A telescoping crutch leg must not fall out when the user slides it past its last hole. This small stop rides on the inner tube and runs into a collar at the main tube's mouth. Two per crutch, 60,000 a year.

- Inner tube: 30 mm outside, 28 mm bore, with two 4.3 mm holes, 74° to either side of the stop's middle. Their centres lie 12 mm from the axis of the locking buttons, toward the mouth.
- Nothing may stand into the 28 mm bore, where a flat spring lies.
- Main tube: 33.6 mm bore. Over 178° it is thicker and leaves no room for a stop; the other 182° are free. The inner tube has up to 0.3 mm of play to each side in it.
- Collar: a flat floor with a 30.25 mm bore. Contact is wanted 17 mm from the buttons' axis.
- The buttons' holes are 8.2 mm across and must stay clear.
- Pull: 200 N.
- It is fitted by hand before the tubes are joined.

Only 182° of the bore is free, so the stop is an open ring that wraps 172°. Being less than half a turn, it also clips on from the side, and spreads only to let its pips over the tube.

It is 10 mm long and centred on the holes, which puts its face 17 mm from the buttons. The outside is 32.7 mm, 0.45 mm clear of the bore all round, and it overlaps the collar's floor by about 1.2 mm.

Two 4 mm pips drop into the tube's holes and end flush with its bore. In shear they see 200 N / 25 mm² = 8 MPa. They need no barbs: the pips are 1 mm deep in the wall and the ring can lift only 0.75 mm (its 0.45 mm gap and the inner tube's 0.3 mm of play), so the main tube itself keeps them in, by 0.25 mm at worst.

Acetal, injection moulded, slides quietly if it touches the bore. The mould parts through the pips, and both faces taper slightly from there.

The part in FreeCAD (millimetres):

```python
"""Stop ring. Open toward the main tube's thicker side; the bore round it keeps its pips in their holes. z = 0 is the pips' axis, 12 mm from the buttons' axis."""

import FreeCAD as App
import Part
from FreeCAD import Vector

MAIN_D = 36
MAIN_WALL = 1.2
TUBE_D = 30
TUBE_WALL = 1
TUBE_BORE = TUBE_D - 2 * TUBE_WALL
RING_GAP = 0.45
PIP_D = 4
RING_L = 10
RING_TURN, RING_PIP = 172, 74  # angles: its wrap, and from its middle to each pip

O, X, Z = Vector(0, 0, 0), Vector(1, 0, 0), Vector(0, 0, 1)

inner, outer, half, draft = TUBE_D / 2 + 0.03, MAIN_D / 2 - MAIN_WALL - RING_GAP, RING_L / 2, 0.05
points = [(inner, 0), (inner + draft, -half), (outer - draft, -half), (outer, 0), (outer - draft, half), (inner + draft, half)]
profile = Part.Face(Part.makePolygon([Vector(x, 0, z) for x, z in points + points[:1]]))
stop = profile.revolve(O, Z, RING_TURN).rotated(O, Z, -RING_TURN / 2)

pip = Part.makeCylinder(PIP_D / 2, TUBE_WALL + 0.5, Vector(TUBE_BORE / 2, 0, 0), X)
for way in (-1, 1):
    stop = stop.fuse(pip.rotated(O, Z, way * RING_PIP))

result = stop
Part.show(result)
```
